This panel closes the back of an electrics cabinet, lets its heat out and keeps fingers from live parts; one person takes it off, and we need 10 a year. Seen from behind, from the middle of the frame's lower edge, the face is 1260 x 890 mm, with M5 threads at x ±590, z 137 and 760; 92 mm wide caster plates lie under it at x ±470; an isolator handle, 66 mm square with a 22 mm shank, sits at 205, 616; a safety switch's plunger at 90, 786 must be pressed in. Eight cable couplers and a cable gland fill 175 x 145 mm round 430, 689 and stay connected when the panel comes off, the side panels fold 15 mm over the deck and under the frame, and a gas box's floor lies 8 mm above the deck's edge. The couplers' plate, 10 mm inside the panel, covers x 320 to 540 and z 594 to 794; a corner post of the frame covers x 550 to 630.

Cables that stay plugged in set the main feature. A 200 x 170 mm window clears the couplers, and a 100 mm high lane runs from it to the panel's right edge, so the panel is drawn back and then slid left off its cables. A lane as high as the window would cut away the upper right screw hole. Behind both openings the couplers' plate and the corner post leave gaps of 10 mm, too narrow for the 12 mm test finger.

The panel is laser cut and bent from 1.5 mm DC01 and powder coated. It weighs about 1.26 x 0.89 x 1.5 x 7.85 = 13 kg, which one person can lift.

Lips of 15 mm hook over the deck and under the frame. They end 17 mm short of the corners, clear of the neighbours' lips, and the upper one stays 5 mm below the gas box. The lower one is notched 100 mm wide for each caster.

Two fields of 24 slots, low and high, let air rise through the cabinet. They are 8 mm wide, too narrow for a finger. The sheet is left whole where it presses the switch.

The model, in build123d:

```python
"""Rear panel."""

from itertools import count
from math import atan2, cos, degrees, pi, radians, sin
from build123d import *

CLEAR = {3: 3.4, 4: 4.5, 5: 5.5, 6: 6.6, 8: 9, 10: 11, 12: 13.5}
SHEET = 1.5
CAB_LEFT = -560
WING_RIGHT = 700
CAB_Z = 110
DECK_TOP = 1000
DECK_T = 16
TUBE = 80
CAB_RAIL_Z = DECK_TOP - DECK_T - TUBE
CAB_FULL_W = WING_RIGHT - CAB_LEFT
PANEL_SCREW_Z, PANEL_RETURN = (247, 870), 15
REAR_CASTER = (CAB_Z, 92, 44, 20, (74, 92), (58, 76))
CAB_CASTER_INSET = 160
SHELF_T = 6
AIR_SLOT, AIR_SLOT_PITCH, PANEL_VENT_Z, PANEL_VENT_ROWS = (80, 8), (100, 20), (180, 700), 4
ELECTRICS_X = 190
UPPER_ROW_Z = 530
RAIL_UNITS = {  # x of each copy, width, height, depth, terminals in a row, lever
    "Main breaker": ([-325], 75, 100, 70, 3, False), "Branch breaker": ([-225, -150], 54, 90, 70, 3, True), "Safety contactor": ([-75], 48, 85, 90, 4, False),
    "Heater cut-out": ([0], 48, 100, 110, 4, False), "Heater relay": ([75], 36, 100, 100, 3, False), "Power supply": ([150], 60, 125, 115, 4, False)}
CONNECTOR_X = -360
CONNECTOR_PLATE = (220, 200)
CONNECTORS = [(x, z) for z in (-50, -105, -160) for x in (-70, 0, 70)]  # under the rear top rail
STOP_BUTTON_HOLE = 22.3
CABLE_LANE = 100
ADD, CUT = Mode.ADD, Mode.SUBTRACT
MIDDLE = [(0, 0)]
WAY = {"X": (1, 0, 0), "Y": (0, 1, 0), "Z": (0, 0, 1)}


def plane(axis, level):
    return {"X": Plane.YZ.offset(level), "Y": Plane.XZ.offset(-level), "Z": Plane.XY.offset(level)}[axis]


def polar(r, angle, centre=(0, 0)):
    return centre[0] + r * cos(radians(angle)), centre[1] + r * sin(radians(angle))


def grid(us, vs):
    return [(u, v) for u in us for v in vs]


def both(size):
    return -size, size


def row(pitch, count, middle=0):
    return [middle + pitch * (k - (count - 1) / 2) for k in range(count)]


def boss(d, start, end, at=MIDDLE, axis="Z", mode=ADD):
    with BuildSketch(plane(axis, start)) as sketch:
        with Locations(*at):
            Circle(d / 2)
    extrude(sketch.sketch, end - start, dir=WAY[axis], mode=mode)


def bore(d, start, end, at=MIDDLE, axis="Z"):
    boss(d, start, end, at, axis, CUT)


def pad(w, h, start, end, at=MIDDLE, axis="Z", r=0, mode=ADD):
    with BuildSketch(plane(axis, start)) as sketch:
        with Locations(*at):
            if 2 * r == min(w, h):
                SlotOverall(max(w, h), min(w, h), rotation=0 if w > h else 90)
            elif r:
                RectangleRounded(w, h, r)
            else:
                Rectangle(w, h)
    extrude(sketch.sketch, end - start, dir=WAY[axis], mode=mode)


def pocket(w, h, start, end, at=MIDDLE, axis="Z", r=0):
    pad(w, h, start, end, at, axis, r, CUT)


def block(x0, x1, y0, y1, z0, z1, r=0, mode=ADD):
    pad(x1 - x0, y1 - y0, z0, z1, [((x0 + x1) / 2, (y0 + y1) / 2)], r=r, mode=mode)


def bend_radius(t):
    return t if t < 3 else 1.5 * t


def fold(line, start, end, axis="Z", t=SHEET):
    """Bent sheet: one face follows the line, and the metal lies to its left."""
    inner, outer = bend_radius(t), bend_radius(t) + t
    headings = [atan2(b[1] - a[1], b[0] - a[0]) for a, b in zip(line, line[1:])]
    turns = [0, *[(b - a + pi) % (2 * pi) - pi for a, b in zip(headings, headings[1:])], 0]
    other = [polar(t / cos(turn / 2), degrees(heading + turn / 2) + 90, p) for p, heading, turn in zip(line, [headings[0], *headings], turns)]
    with BuildSketch(plane(axis, start)) as sketch:
        Polygon(*line, *other[::-1], align=None)
        for p, q, turn in list(zip(line, other, turns))[1:-1]:
            for corner, r in ((p, outer if turn > 0 else inner), (q, inner if turn > 0 else outer)):
                fillet(sketch.vertices().sort_by_distance((*corner, 0))[0], r)
    extrude(sketch.sketch, end - start, dir=WAY[axis])


def air_slots(start, end, columns, rows, z):
    pocket(*AIR_SLOT, start, end, grid(row(AIR_SLOT_PITCH[0], columns), row(AIR_SLOT_PITCH[1], rows, z)), "Y", r=AIR_SLOT[1] / 2)


def panel_screws(width):
    return grid(both((width - TUBE) / 2), [z - CAB_Z for z in PANEL_SCREW_Z])


def panel(width, vents=0, holes=(), windows=()):
    """Lies on the frame at y = 0, and wraps over the deck and under the base rail. holes, windows: each a size and a place."""
    top = DECK_TOP - CAB_Z + SHEET
    with BuildPart() as part:
        fold([(PANEL_RETURN, -SHEET), (0, -SHEET), (0, top), (PANEL_RETURN, top)], *both(width / 2 - PANEL_RETURN - 2), "X")
        block(*both(width / 2), -SHEET, 0, SHEET, top - 2 * SHEET)
        bore(CLEAR[5], -SHEET, 0, panel_screws(width), "Y")
        pocket(REAR_CASTER[4][1] + 8, PANEL_RETURN, -2 * SHEET, 0, grid(both(width / 2 - CAB_CASTER_INSET), [PANEL_RETURN / 2 + 2.5]))
        for z in PANEL_VENT_Z if vents else ():
            air_slots(-SHEET, 0, vents, PANEL_VENT_ROWS, z)
        for d, at in holes:
            bore(d, -SHEET, 0, [at], "Y")
        for size, at in windows:
            pocket(*size, -SHEET, 0, [at], "Y", r=10)
    return part.part


def handle_place():
    """On the rear panel, before the main breaker."""
    return (CAB_LEFT + WING_RIGHT) / 2 - ELECTRICS_X - RAIL_UNITS["Main breaker"][0][0], TUBE + SHELF_T + UPPER_ROW_Z


(wide, high), x, z = CONNECTOR_PLATE, (CAB_LEFT + WING_RIGHT) / 2 - CONNECTOR_X, CAB_RAIL_Z + CONNECTORS[4][1] - CAB_Z

result = panel(CAB_FULL_W, 6, [(STOP_BUTTON_HOLE, handle_place())], [((wide - 20, high - 30), (x, z)), ((2 * wide, CABLE_LANE), (x + wide, z))])
```
